A glass code disc has to run true on the end of a motor shaft at up to 5,000 rpm. The hub joins the two. Datum: the disc's rear face, z rearwards.
- Disc: bore 12, 1 thick, 33 across, bonded on. Its track must end up within 0.025 of the shaft's axis; bonding can centre it within 0.01 of the hub's bore.
- Shaft end: 7.99 ±0.003, reaching z = 5.5, with a flat 3.5 from the axis on the +x side. The disc's index must keep its angle to this flat.
- Ahead of the disc, a sensor must be set at 0.5 with a gauge, so the hub's place along the shaft is adjusted at assembly.
- Room: ahead, a base plate at z = -3.5. Behind, a light source's holder leaves 21 across, and a circuit board stands at z = 8.
- 30,000 a year.

Runout decides this part, so it is turned from 6061 bar, with bore, spigot and disc seat cut in one holding. The bore is 8 H6: free to slide, yet the set screws can push it only about 0.011 off the shaft's axis.

The spigot is 11.9 across and 2 long. It leaves 0.1 in the disc's bore, so the disc can be centred by its track before the adhesive sets. The collar behind it gives the disc a flat seat. Against this seat the spigot has a relief groove, 0.5 wide and 0.3 deep. In a plain corner, a turning tool with a nose radius of 0.2 leaves a fillet that holds a disc without a chamfer about 0.07 off, and unevenly once the disc is shifted to centre its track. The groove's own corners are rounded 0.2 and end at 11.7 across, clear of the glass even when the disc is shifted right against the spigot.

The collar is 18 across and 6 long, which leaves 1.5 to the light source's holder and 2 to the board. It has two M3 threads at 90° to each other, for set screws 5 long that do not stand out of the rim. One meets the shaft's flat and fixes the angle; the other clamps at right angles to it. Both are tightened with the gauge in place.

CAD program (CadQuery, mm):

```python
"""Code hub. z = 0 is the spigot's front end, so the disc's rear face lies at z = 2."""

import math
import cadquery as cq

LEAD_IN = 0.4
STUB_D = 8
CODE_ID = 12
CODE_SPIGOT_L = 2
CODE_RELIEF_W = 0.5  # groove in the spigot against the seat, so that no fillet lifts the disc
CODE_RELIEF_DEPTH = 0.3
CODE_RELIEF_R = 0.2
CODE_COLLAR_D = 18
CODE_COLLAR_L = 6
SET_SCREW_TURNS = (0, 90)
SET_SCREW_Z = CODE_SPIGOT_L + CODE_COLLAR_L / 2


def polar(radius, angle):
    return radius * math.cos(math.radians(angle)), radius * math.sin(math.radians(angle))


def code_hub_outline():
    """Radius and z of the hub's outside, from its front end."""
    r, rim, top = (CODE_ID - 0.1) / 2, CODE_COLLAR_D / 2, CODE_SPIGOT_L + CODE_COLLAR_L
    floor, start = r - CODE_RELIEF_DEPTH, CODE_SPIGOT_L - CODE_RELIEF_W
    return (
        cq.Workplane("XZ")
        .moveTo(r - LEAD_IN, 0)
        .lineTo(r, LEAD_IN)
        .lineTo(r, start)
        .lineTo(floor + CODE_RELIEF_R, start)
        .tangentArcPoint((floor, start + CODE_RELIEF_R), relative=False)
        .lineTo(floor, CODE_SPIGOT_L - CODE_RELIEF_R)
        .tangentArcPoint((floor + CODE_RELIEF_R, CODE_SPIGOT_L), relative=False)
        .lineTo(rim, CODE_SPIGOT_L)
        .lineTo(rim, top - LEAD_IN)
        .lineTo(rim - LEAD_IN, top)
    )


bore = STUB_D / 2
hub = (
    code_hub_outline()
    .lineTo(bore, CODE_SPIGOT_L + CODE_COLLAR_L)
    .lineTo(bore, LEAD_IN)
    .lineTo(bore + LEAD_IN, 0)
    .close()
    .revolve(360, (0, 0), (0, 1))
)
for turn in SET_SCREW_TURNS:
    seat = cq.Plane(
        origin=(*polar(CODE_COLLAR_D / 2, turn), SET_SCREW_Z),
        xDir=(0, 0, 1),
        normal=(*polar(1, turn), 0),
    )
    hub = hub.cut(cq.Workplane(seat).circle(3 / 2).extrude(-(CODE_COLLAR_D / 2 - 2)))

result = hub
```
